Two small laser sensors look out of a serving robot's belly to see whether the dishes on its tray are still there, and one part must hold and aim both. Measure from the robot's upright axis and the floor. The belly at 912 high is nearly an ellipse, 97 mm in half width and 87 deep, with a 3 mm wall and a 12.5 mm hole on each beam 40 mm to either side of the middle. The dishes' middles lie 123 to each side and 280 ahead, on a tray floor at 887. Each beam must pass there 5 to 15 mm above that floor, and clear the tray's rim, 905 high and 100 ahead. The sensors are 12 mm round and 32 long, with the lead at the rear. A spine's face stands 15 ahead of the axis. The load is a tug on a lead. We need 150 a year.

Each sensor has to point about 23 degrees outward and 4 degrees down. Two separate brackets would have to be aimed one by one, so I put both sockets in one piece that lies on the belly's inner curve. That curve is nearly round and lets the piece slide, so a 12 mm pin through each of the belly's holes into its socket must place it while the glue sets. Such angles on a curved back are natural for resin printing, and 150 a year need no tool.

A band 104 wide, 24 high and 3 thick follows the wall with 0.15 mm for glue. The sockets are bored 12.2 with 2.5 mm walls. Each has a floor with an 8.2 mm hole for the lead. The 2 mm ledge round that hole stops the sensor when its face stands 1.6 mm out of the belly, so the depth needs no setting. The bore is 0.2 mm wider than the sensor, so a drop of glue must keep it from sliding out forward.

The beams pass 9 mm above the tray's floor at the dishes' middles. The sockets end about 50 mm ahead of the axis, well clear of the spine.

CAD program (FreeCAD, mm):

```python
"""Sensor holder. A bridge that is bonded behind the belly; its two sockets aim the tray sensors"""

import math
import FreeCAD as App
import Part
from FreeCAD import Vector

WALL = 3
THIN_WALL = 2.5  # the sockets' walls and floors
BOND_GAP = 0.15  # adhesive between a fitting and the shell under it
DRAFT, DRAFT_REACH = 2, 15  # a formed half flares by this angle over this depth at its rim
TORSO = [  # height, half width, depth to the front, depth to the back, fullness
    (866, 95, 95, 95, 2), (886, 95, 95, 95, 2), (905, 96, 89, 89, 2.1), (925, 100, 84, 84, 2.3), (970, 113, 83, 92, 2.7),
    (1025, 127, 85, 97, 3.5), (1070, 131, 86, 98, 4.4), (1125, 131, 85, 97, 4.8), (1165, 131, 80, 91, 4.8), (1186, 131, 74, 82, 4.6),
    (1196, 130, 70, 76, 4.4), (1203, 126, 67, 72, 4.2), (1208, 118, 64, 68, 3.9), (1214, 102, 60, 63, 3.4), (1222, 78, 54, 56, 2.8),
    (1229, 58, 48, 49, 2.3), (1236, 47, 44, 44, 2.1), (1246, 42, 42, 42, 2), (1270, 42, 42, 42, 2), (1340, 42, 42, 42, 2)]
FLANK_DRAFT = 0.014  # the fuller a section, the more its flanks lean in from the parting: 3.5 degrees at the chest
TRAY_SENSOR_TURN, TRAY_SENSOR_Z, SENSOR_AIM = 24, 912, 9  # a sensor looks down over the tray's rim, and passes each dish's middle this far above the tray's floor
SENSOR_D, SENSOR_L, SENSOR_PROUD, SENSOR_LEDGE, HOLDER_W, HOLDER_H = 12, 32, 1.6, 2, 104, 24
TRAY_Z = 887
PLATE_X = 123
PLATE_Y = -280
COLUMN = 35
WAIST_R = 84


def smooth(rows, s, knots=None):
    """The row at s, on curves that pass through the rows and never overshoot them. s runs along knots, or along the first column."""
    knots = knots or [r[0] for r in rows]
    k = max([0] + [i for i in range(len(rows) - 1) if knots[i] <= s])

    def rate(i):
        i = min(max(i, 0), len(rows) - 2)
        return [(b - a) / (knots[i + 1] - knots[i]) for a, b in zip(rows[i], rows[i + 1])]

    def slope(i):
        return [2 * p * q / (p + q) if p * q > 0 else 0 for p, q in zip(rate(i - 1), rate(i))]

    h = knots[k + 1] - knots[k]
    t = (s - knots[k]) / h
    return [(1 + 2 * t) * (1 - t) ** 2 * a + t * (1 - t) ** 2 * h * p + t * t * (3 - 2 * t) * b + t * t * (t - 1) * h * q for a, b, p, q in zip(rows[k], rows[k + 1], slope(k), slope(k + 1))]


def run_of(rows):
    """The length along a body's outline at each of its rows."""
    run = [0]
    for a, b in zip(rows, rows[1:]):
        run.append(run[-1] + math.hypot(b[0] - a[0], max(abs(v - u) for u, v in zip(a[1:4], b[1:4]))))
    return run


def steps(start, end, count):
    return [start + (end - start) * k / count for k in range(count + 1)]


def oval(t, fullness):
    """A point of the unit section: 2 is a circle, 5 nearly a square."""
    r = (abs(math.cos(t)) ** fullness + abs(math.sin(t)) ** fullness) ** (-1 / fullness)
    return r * math.cos(t), r * math.sin(t)


def outward(spot, s, t):
    return (spot(s, t + 0.001) - spot(s, t - 0.001)).cross(spot(s + 0.01, t) - spot(s - 0.01, t)).normalize()


def flare(depth):
    """How far a formed half stands out at this depth from its parting."""
    return math.tan(math.radians(DRAFT)) * max(DRAFT_REACH - depth, 0) ** 2 / (2 * DRAFT_REACH)


def half_body(spot, stations, pull, wall=0, count=32):
    """The half, on the side of pull, of the solid inside the surface spot(s, t), less wall all round. It is shaped for forming: it flares at the parting and runs on past it."""
    pull, wires = Vector(pull), []
    first = 0 if spot(stations[0], math.pi / 2).dot(pull) > 0 else math.pi
    for s in stations:
        step = (spot(s, first + math.pi / count) - spot(s, first)).Length
        points = []
        for k in range(-2, count + 3):
            t = first + math.pi * min(max(k, 0), count) / count
            point = spot(s, t) - pull * (step * max(-k, k - count, 0))
            points.append(point + outward(spot, s, t) * (flare(point.dot(pull)) - wall))
        curve = Part.BSplineCurve()
        curve.interpolate(Points=points, Parameters=[float(k) for k in range(len(points))])
        wires.append(Part.Wire([curve.toShape(), Part.LineSegment(points[-1], points[0]).toShape()]))
    return Part.makeLoft(wires, True, False, False, 8)


TORSO_RUN = run_of(TORSO)


def torso_spot(s, t):
    z, wide, front, back, fullness = smooth(TORSO, s, TORSO_RUN)
    u, v = oval(t, fullness)
    return Vector(wide * u * (1 - FLANK_DRAFT * (fullness - 2) * abs(v)), (back if v > 0 else front) * v, z)


def torso_run(z):
    """The length along the torso's outline at this height."""
    return smooth([(row[0], run) for row, run in zip(TORSO, TORSO_RUN)], z)[1]


def on_belly(side, lift=0):
    """A point on a tray sensor's beam, so far out from the belly, and the way from there to its dish."""
    spot = torso_spot(torso_run(TRAY_SENSOR_Z), math.radians(side * TRAY_SENSOR_TURN - 90))
    way = (Vector(side * PLATE_X, PLATE_Y, TRAY_Z + SENSOR_AIM) - spot).normalize()
    return spot + way * lift, way


stations = steps(torso_run(TRAY_SENSOR_Z - HOLDER_H), torso_run(TRAY_SENSOR_Z + HOLDER_H), 8)
belly = lambda wall: half_body(torso_spot, stations, (0, -1, 0), WALL + BOND_GAP + wall)
floors, bore = [on_belly(side, SENSOR_PROUD - SENSOR_L) for side in (1, -1)], SENSOR_D / 2 + 0.1

holder = Part.makeBox(HOLDER_W, WAIST_R, HOLDER_H, Vector(-HOLDER_W / 2, -COLUMN - WAIST_R, TRAY_SENSOR_Z - HOLDER_H / 2))
holder = holder.cut(belly(WALL))
for floor, way in floors:
    holder = holder.fuse(Part.makeCylinder(bore + THIN_WALL, SENSOR_L + THIN_WALL, floor - way * THIN_WALL, way))
holder = holder.removeSplitter().common(belly(0))
for floor, way in floors:
    holder = holder.cut(Part.makeCylinder(bore, SENSOR_L, floor, way))
    holder = holder.cut(Part.makeCylinder(bore - SENSOR_LEDGE, THIN_WALL, floor - way * THIN_WALL, way))  # for the lead

result = holder.removeSplitter()
Part.show(result)
```
